An operator sets a climbing robot on a ceiling by pressing its sprung middle with a fingertip, through a 19.5 mm opening in the roof, and then hangs 0.38 kg there on a thin line; this piece takes both, and also limits the spring's travel. Heights count from the spring's centre, on which it stands: the roof is at 16.5 mm and must stop it after 0.3 mm, and a board with its upper face at 5.1 mm must stop it after 9.5 mm the other way, each with up to 5 N. The board leaves free a 20.4 mm circle and a slot of 25.2 x 10 mm along X; M2 studs at (0, ±6.75) end at 5 mm and take washers and nuts, a 2.2 mm screw comes up to 5.3 mm at (-5, 0), and at (5, 0) a 2.2 mm hole goes 4.2 mm down through the parts below. Ten a year.

Cradle, hook and stops all lie in one plane, so the yoke is an upright 4 mm web on a cross-shaped foot. Powder-printed PA12 needs no support under the overhanging horns and is about as strong across its layers as along them.

The cradle has a radius of 10 mm, wider than the opening, so it takes any finger that gets in. Its lowest place is at 7 mm, 2 mm over the stud ends.

The horns end at 16.2 mm, which leaves 0.3 mm to the roof. Their lugs reach out to X ±14, 1.4 mm beyond the board's slot. The lugs' undersides lie at 14.6 mm and meet the board after 9.5 mm.

Under the cradle is a 2.4 mm eye. A loop of line drops in through a 1 mm slot beside it, and the load pulls it up under 1.8 mm of nylon, away from the slot. The foot is 1.5 mm thick under the nuts, and a 2 mm peg and a screw pilot hold the parts below.

The part in CadQuery (millimetres):

```python
"""Yoke."""

import cadquery as cq

SIDES = (1, -1)
WHEEL_D = 14
AXLE_Z = WHEEL_D / 2
HOLDER_RISE = 5.8  # from the axle to the shim
SHIM_T = 1.5
SHIM_Z = AXLE_Z + HOLDER_RISE
PAD_H = 1.5
RIM_Z = SHIM_Z + SHIM_T + PAD_H
SHELL_H = 19.2
WALL = 1.2
BOSS_D = 4.8
PILOT_D = 1.8
LEAD_IN = 0.3
ROOF_Z = RIM_Z + SHELL_H - WALL  # its inner face
SPRING_T = 2
SPRING_SEAT = 1.5  # depth of its rebate in the tower's rim
SPRING_Z = RIM_Z + SPRING_SEAT - SPRING_T
SPRING_TOP = SPRING_Z + SPRING_T
SPRING_ROOT_R = 0.8
PLATFORM_W = 5.4  # of the bars of its cross
CLEAR_D = 2.4  # for the M2 studs, in the foot
STUD_PITCH = 13.5
STUDS = [(0, side * STUD_PITCH / 2) for side in SIDES]
SUSPENSION = [-0.3, 9.5]
YOKE_T = 4
YOKE_H = ROOF_Z + SUSPENSION[0] - SPRING_TOP
CRADLE_Z = 7  # 2 over the studs' ends
CRADLE_R = 10  # wider than the opening
HORN_T = 2
LUG_X = 14
LUG_T = 1.6
EAR_T = 1.5  # under the lock nuts
HOOK_D = 2.4
HOOK_Z = 4
HOOK_SLOT = 1  # a loop of line drops in from the opening
HOOK_X = 2.9  # where it enters
YOKE_PIN_X = 5  # a peg on one side and a screw on the other keep the motor board on the spring while the disk is off
PEG = (2, 3.8)
YOKE_PILOT_L = 6


def platform(thickness):
    """The cross that spring, stand-off and yoke have in common: studs along Y, peg and screw along X."""
    along_x = cq.Workplane("XY").slot2D(2 * YOKE_PIN_X + PLATFORM_W, PLATFORM_W).extrude(thickness)
    along_y = cq.Workplane("XY").slot2D(STUD_PITCH + PLATFORM_W, PLATFORM_W, 90).extrude(thickness)
    reach = PLATFORM_W / 2 + 0.1
    return (
        along_x.union(along_y)
        .edges("|Z")
        .edges(cq.selectors.BoxSelector((-reach, -reach, -1), (reach, reach, thickness + 1)))
        .fillet(SPRING_ROOT_R)
    )


centre, way_in = CRADLE_Z + CRADLE_R, HOOK_Z - (HOOK_D - HOOK_SLOT) / 2

profile = (
    cq.Sketch()
    .push([(0, centre)])
    .circle(CRADLE_R + HORN_T)
    .reset()
    .push([(0, centre / 2)])
    .rect(2 * YOKE_PIN_X + YOKE_T, centre)
    .reset()
    .push([(0, YOKE_H - LUG_T / 2)])
    .rect(2 * LUG_X, LUG_T)
    .reset()
    .push([(0, YOKE_H + centre / 2)])
    .rect(2 * LUG_X, centre, mode="s")
    .reset()
    .clean()
)

# cradle and hook
opening = (
    cq.Sketch()
    .push([(0, centre)])
    .circle(CRADLE_R)
    .reset()
    .push([(0, HOOK_Z)])
    .circle(HOOK_D / 2)
    .reset()
    .push([(HOOK_X / 2, way_in)])
    .slot(HOOK_X, HOOK_SLOT)
    .reset()
    .push([(HOOK_X, CRADLE_Z)])
    .slot(2 * (CRADLE_Z - way_in), HOOK_SLOT, 90)
    .reset()
    .clean()
)

boss = cq.Workplane("XY").center(-YOKE_PIN_X, 0).circle(BOSS_D / 2).extrude(YOKE_PILOT_L)
peg = (
    cq.Workplane("XY")
    .center(YOKE_PIN_X, 0)
    .circle(PEG[0] / 2)
    .extrude(-PEG[1])
    .faces("<Z")
    .edges()
    .chamfer(LEAD_IN)
)
from_below = cq.Workplane(cq.Plane((0, 0, 0), (1, 0, 0), (0, 0, -1)))

yoke = (
    cq.Workplane("XZ", origin=(0, YOKE_T / 2, 0))
    .placeSketch(profile)
    .extrude(YOKE_T)
    .union(platform(EAR_T))
    .union(boss)
    .cut(cq.Workplane("XZ", origin=(0, PLATFORM_W, 0)).placeSketch(opening).extrude(2 * PLATFORM_W))
    .union(peg)
    .copyWorkplane(from_below)
    .pushPoints(STUDS)
    .cskHole(CLEAR_D, CLEAR_D + 2 * LEAD_IN, 90, EAR_T)
    .copyWorkplane(from_below)
    .pushPoints([(-YOKE_PIN_X, 0)])
    .hole(PILOT_D, YOKE_PILOT_L)
)

result = yoke
```
